This middle section of a hobby servo's case, 200,000 a year, holds motor, position sensor and gear axles between two covers, and must pass a 23 x 11.6 mm opening. From the centre of its lower seam (X to the output, Z up), a 10 mm motor with 8 mm flats across X stands at X -6.1, front face at Z 12 under a 4.0 x 0.7 mm boss; a 9 mm sensor, 2.8 high, keyed 3.8 mm toward the motor, has its top at X 5.5, Z 12, and hooks at Y ±4.45 catching at Z 12.8; a 1.0 mm pin stands at X -0.5 from Z 11.4, and a 1.4 mm shaft turns at X 5.5 under 15 N sideways, while the gear on it passes any push on the servo's horn down to the deck. Gears 9.5 mm across start at Z 12.95 on the pin and 13.9 on the shaft, the upper seam is at Z 13.1, four 1 mm screws pass X ±9.85, Y ±4.25, a 0.8 mm board lies at Z 0.5, and three 1.0 mm cores leave at the +X end.

Everything hangs from one 0.8 mm deck, so motor, sensor and axles share one moulded datum. Nylon fills the side walls, which the 10 mm motor thins to about 0.6 mm. All pockets open downward and the deck's details upward, so a two-part mould makes it.

The motor's boss presses into a 3.96 mm bore, and the pocket's flats take its torque. The shaft's bearing, above a 0.3 mm lead-in, is lengthened to 1.58 mm by a boss, cut flat to clear the lower gear. Three ribs, 0.9 mm high, brace deck and boss against the 15 N and the push on the horn.

The pin presses 1.53 mm deep, down to a floor. A key wall and ribs grip the sensor, and the deck is sunk 0.15 mm under each hook so that it springs out fully. Four wall ribs end 0.15 mm above the board. The lip for the top cover is broken for 6.5 mm beside the lower gear, whose room would leave only slivers of it there.

The part in build123d (millimetres):

```python
"""Middle case. Holds motor and potentiometer under the gear deck. Z counts from the underside of the closed servo, 1.6 mm below the lower seam."""

import math
from build123d import *

OUTPUT_X = 5.5
PIN_X = -0.5
MOTOR_X = -6.1
LENGTH, WIDTH, CORNER_R = 22.8, 11.5, 1.0  # at the bottom seam, where the case is widest
DRAFT = 0.5  # degrees on the walls
WALL, RIB, INSIDE_R = 0.8, 0.5, 0.2
BOTTOM_SEAM_Z, TOP_SEAM_Z = 1.6, 14.7
LIP_W, LIP_H, LIP_BREAK, SEAM_PLAY = 0.7, 0.6, 6.5, 0.02
LEAD_IN, LEAD_ANGLE = 0.3, 30  # at the mouth of each fit
SCREW_X = 9.85
SCREW_Y = 4.25
SCREW_CLEAR_D = 1.2
POST_R = 1.35
RUNNING_PLAY = 0.03
GEAR_DECK_Z = 14.4
WHEEL_Z = [14.55, 15.5, 16.75, 18.6]
THRUST_GAP = 0.02
PRESS = 0.99  # a pressed bore over its shaft, which strains the nylon by 1 %
WHEEL_ROOM_R = 5.0
PIN_D = 1.0
PIN_Z = 13.0
PIN_BOSS_D = 2.2
SHAFT_BOSS_D, SHAFT_BOSS_FLAT = 3.0, 1.12
SHAFT_D = 1.4
POT_D = 9.0
POT_KEY = 3.8
POT_POCKET_H = 2.2
POT_GRIP = 0.02
HOOK_Y = 4.45
HOOK_W = 1.6
HOOK_T = 0.45
HOOK_GAP = 0.4
BARB_ROOM = 0.15
MOTOR_D = 10.0
MOTOR_FLATS = 8.0
MOTOR_BOSS_D = 4.0
POCKET_PLAY = 0.02
BUSH_PLAY = 0.04
PARTITION_Z = 7.0
BOARD_T, BOARD_PLAY, BOARD_LIFT = 0.8, 0.15, 0.15
BOARD_RIBS_X = (0, 7.6)
CORE_D = 1.0
PINCH_R, PINCH_H = 0.3, 0.1
LIP_Z = TOP_SEAM_Z + LIP_H
LEAD_W = LEAD_IN * math.tan(math.radians(LEAD_ANGLE))
UNDER_DECK_Z = GEAR_DECK_Z - WALL
MOTOR_FLAT_X = MOTOR_X + MOTOR_FLATS / 2
BOARD_Z = BOTTOM_SEAM_Z + CORE_D / 2
SHOULDER_Z = BOARD_Z + BOARD_T + BOARD_LIFT
NOTCH_W = 3 * CORE_D + 0.2
SCREWS = [(i * SCREW_X, j * SCREW_Y) for i in (-1, 1) for j in (-1, 1)]
UP = (Align.CENTER, Align.CENTER, Align.MIN)
BEHIND = (Align.MAX, Align.CENTER)


def lean(height):
    """How far a drafted wall leans in over a height."""
    return abs(height) * math.tan(math.radians(DRAFT))


def level(z, down=False):
    return Plane((0, 0, z), x_dir=(1, 0, 0), z_dir=(0, 0, -1 if down else 1))


def drafted(outline, start, end, radius=0.0, angle=DRAFT):
    """A prism of a flat outline from height start to height end, narrowing by the draft and rounded at its end."""
    plane = level(start, down=end < start)
    with BuildPart() as prism:
        extrude(plane * outline, abs(end - start), dir=plane.z_dir)
        draft(prism.faces().filter_by(Axis.Z, reverse=True), plane, angle)
        if radius:
            fillet(prism.faces().sort_by(Axis(plane.origin, plane.z_dir))[-1].edges(), radius)
    return prism.part


def lead_in(outline, z, way):
    """The taper of a lip's end or a pocket's mouth: the outline at height z, narrowing upward (way 1) or downward (way -1)."""
    return drafted(outline, z, z + way * LEAD_IN, angle=LEAD_ANGLE)


def case_outline(z, inset=0.0):
    """The outside of the case at height z, drawn in by inset."""
    inset += lean(z - BOTTOM_SEAM_Z)
    with BuildSketch() as outline:
        RectangleRounded(LENGTH - 2 * inset, WIDTH - 2 * inset, max(CORNER_R - inset, 0.2))
    return outline.sketch


def room_outline(z, inset=0.0, start=-LENGTH):
    """The inside of the walls at height z, round the screw posts, from x = start to the output end."""
    with BuildSketch() as outline:
        add(case_outline(z, WALL + inset))
        with Locations(*SCREWS):
            Circle(POST_R + inset, mode=Mode.SUBTRACT)
        fillet(outline.vertices(), 2 * INSIDE_R)
        with Locations((start, 0)):
            Rectangle(LENGTH, WIDTH, align=BEHIND, mode=Mode.SUBTRACT)
    return outline.sketch


def motor_outline(play=0.0):
    with BuildSketch() as outline:
        Circle(MOTOR_D / 2 + play)
        Rectangle(MOTOR_FLATS + 2 * play, 2 * MOTOR_D, mode=Mode.INTERSECT)
    return outline.sketch


def motor_pocket_outline():
    """The mouth of the motor's pocket, with a channel for each screw beside it."""
    taper = lean(UNDER_DECK_Z - BOTTOM_SEAM_Z)
    with BuildSketch() as outline:
        with Locations((MOTOR_X, 0)):
            add(motor_outline(POCKET_PLAY + taper))
        for x, y in SCREWS[:2]:
            SlotCenterPoint(((x + MOTOR_X) / 2, y / 2), (x, y), SCREW_CLEAR_D + 2 * (BUSH_PLAY + taper))
    return outline.sketch


def well_outline(inset):
    """The mouth of the middle case beside the motor, which takes the board and the bottom cover's lip."""
    return room_outline(BOTTOM_SEAM_Z, inset, MOTOR_FLAT_X + BOARD_PLAY)


def keyed_outline(diameter, flat):
    """A circle with one flat, which faces -X and lies that far from the centre."""
    with BuildSketch() as outline:
        Circle(diameter / 2)
        with Locations((-flat, 0)):
            Rectangle(diameter, diameter, align=BEHIND, mode=Mode.SUBTRACT)
    return outline.sketch


def pot_outline(play=0.0):
    return keyed_outline(POT_D + 2 * play, POT_KEY + play)


def barb_seats_outline():
    with BuildSketch() as outline:
        with Locations((OUTPUT_X, 0)):
            with GridLocations(1, 2 * HOOK_Y, 1, 2):
                Rectangle(HOOK_W + 2 * HOOK_GAP, WIDTH - 2 * WALL - 2 * HOOK_Y)
    return outline.sketch


def lead_notch():
    """The lead's way through the bottom seam, with a ridge in each half that pinches the cores by a fifth."""
    with BuildPart() as notch:
        with BuildSketch(Plane.XZ.shift_origin((LENGTH / 2 - WALL / 2, 0, BOTTOM_SEAM_Z))):
            Rectangle(5 * WALL, CORE_D)
            with GridLocations(1, CORE_D + 2 * (PINCH_R - PINCH_H), 1, 2):
                Circle(PINCH_R, mode=Mode.SUBTRACT)
        extrude(amount=NOTCH_W / 2, both=True)
    return notch.part


depth, height = UNDER_DECK_Z - BOTTOM_SEAM_Z, TOP_SEAM_Z - BOTTOM_SEAM_Z
partition_x = MOTOR_FLAT_X + POCKET_PLAY
with BuildPart() as case:
    add(drafted(case_outline(BOTTOM_SEAM_Z), BOTTOM_SEAM_Z, TOP_SEAM_Z))
    add(lead_notch(), mode=Mode.SUBTRACT)
    add(drafted(motor_pocket_outline(), BOTTOM_SEAM_Z, UNDER_DECK_Z), mode=Mode.SUBTRACT)
    # Room of the electronics, with two ribs on each side wall that hold the board down
    add(drafted(room_outline(BOTTOM_SEAM_Z, 0, partition_x - 2 * WALL), BOTTOM_SEAM_Z, UNDER_DECK_Z, INSIDE_R), mode=Mode.SUBTRACT)
    with Locations((MOTOR_X, 0)):
        add(lead_in(motor_outline(LEAD_W + lean(depth)), BOTTOM_SEAM_Z, 1), mode=Mode.SUBTRACT)
    add(lead_in(well_outline(SEAM_PLAY - LEAD_W), BOTTOM_SEAM_Z, 1), mode=Mode.SUBTRACT)
    with BuildSketch(mode=Mode.PRIVATE) as rib:
        Rectangle(RIB + 2 * lean(depth), 2 * RIB)
    with Locations(*[(x, side * (WIDTH / 2 - WALL - lean(depth))) for x in BOARD_RIBS_X for side in (-1, 1)]):
        add(drafted(rib.sketch, UNDER_DECK_Z, SHOULDER_Z))
    # Partition against the motor's inner flat
    with BuildSketch(mode=Mode.PRIVATE) as partition:
        with Locations((partition_x + WALL, 0)):
            Rectangle(WALL, WIDTH - WALL, align=BEHIND)
    add(drafted(partition.sketch, UNDER_DECK_Z, PARTITION_Z, LEAD_IN))
    # Key wall and ribs that grip the potentiometer, and the boss of the gear pin
    with BuildSketch(level(UNDER_DECK_Z - POT_POCKET_H)):
        with Locations((OUTPUT_X, 0)):
            Rectangle(WIDTH, RIB)
            with GridLocations(2 * (BOARD_RIBS_X[1] - OUTPUT_X), 1, 2, 1):
                Rectangle(RIB, WIDTH)
            add(pot_outline(-POT_GRIP), mode=Mode.SUBTRACT)
        with Locations((OUTPUT_X - POT_KEY + POT_GRIP, 0)):
            Rectangle(RIB, WIDTH, align=BEHIND)
        with Locations((PIN_X, 0)):
            Circle(PIN_BOSS_D / 2)
        add(case_outline(UNDER_DECK_Z, WALL / 2), mode=Mode.INTERSECT)
    extrude(amount=POT_POCKET_H)
    with Locations((OUTPUT_X, 0)):
        add(lead_in(pot_outline(LEAD_W - POT_GRIP), UNDER_DECK_Z - POT_POCKET_H, 1), mode=Mode.SUBTRACT)
    # Lip that locates the top cover
    lip = room_outline(TOP_SEAM_Z, SEAM_PLAY)
    extrude(level(TOP_SEAM_Z) * lip, LIP_H - LEAD_IN)
    add(lead_in(lip, LIP_Z - LEAD_IN, 1))
    # Sunk gear deck; three ribs are left, which brace it and the shaft's boss against the push of a horn
    with BuildSketch(level(GEAR_DECK_Z)):
        add(room_outline(TOP_SEAM_Z, SEAM_PLAY + LIP_W))
        with Locations((PIN_X, 0)):
            Circle(WHEEL_ROOM_R)
        with Locations((OUTPUT_X, 0)):
            Rectangle(HOOK_W + 2 * HOOK_GAP, WIDTH - 2 * WALL)
            with PolarLocations(WIDTH / 4, 3):
                Rectangle(WIDTH / 2, RIB, mode=Mode.SUBTRACT)
    extrude(amount=LIP_Z - GEAR_DECK_Z, mode=Mode.SUBTRACT)
    # The lip is broken beside the bottom gear
    with Locations((PIN_X, 0, TOP_SEAM_Z)):
        Box(LIP_BREAK, WIDTH, LIP_H, align=UP, mode=Mode.SUBTRACT)
    # Thrust bosses of the bottom and centre gears
    with Locations((PIN_X, 0, GEAR_DECK_Z)):
        Cylinder(PIN_BOSS_D / 2, WHEEL_Z[0] - THRUST_GAP - GEAR_DECK_Z, align=UP)
    with BuildSketch(level(GEAR_DECK_Z)):
        with Locations((OUTPUT_X, 0)):
            add(keyed_outline(SHAFT_BOSS_D, SHAFT_BOSS_FLAT))
    extrude(amount=WHEEL_Z[1] - THRUST_GAP - GEAR_DECK_Z)
    # Slots for the potentiometer's hooks, and a sunk seat for each barb, which leaves it room to spring out
    with BuildSketch(level(UNDER_DECK_Z)):
        with Locations((OUTPUT_X, 0)):
            with GridLocations(1, 2 * HOOK_Y - HOOK_T - HOOK_GAP, 1, 2):
                Rectangle(HOOK_W + HOOK_GAP, HOOK_T + HOOK_GAP + 2 * POCKET_PLAY)
    extrude(amount=WALL, mode=Mode.SUBTRACT)
    extrude(level(GEAR_DECK_Z) * barb_seats_outline(), -BARB_ROOM, mode=Mode.SUBTRACT)
    # Bores for the motor's boss, the sensor shaft, the gear pin and the screws
    for x, d in ((MOTOR_X, MOTOR_BOSS_D * PRESS), (OUTPUT_X, SHAFT_D + RUNNING_PLAY)):
        with Locations((x, 0, UNDER_DECK_Z)):
            Cylinder(d / 2, WHEEL_Z[1] - UNDER_DECK_Z, align=UP, mode=Mode.SUBTRACT)
            Cone(d / 2 + LEAD_W, d / 2, LEAD_IN, align=UP, mode=Mode.SUBTRACT)
    with Locations((PIN_X, 0, WHEEL_Z[0] - THRUST_GAP)):
        CounterSinkHole(PIN_D * PRESS / 2, PIN_D * PRESS / 2 + LEAD_W, WHEEL_Z[0] - THRUST_GAP - PIN_Z, 2 * LEAD_ANGLE)
    with Locations(*[(x, y, BOTTOM_SEAM_Z) for x, y in SCREWS]):
        Cone(SCREW_CLEAR_D / 2 + lean(depth), SCREW_CLEAR_D / 2 - lean(height - depth), height, align=UP, mode=Mode.SUBTRACT)

result = case.part
```
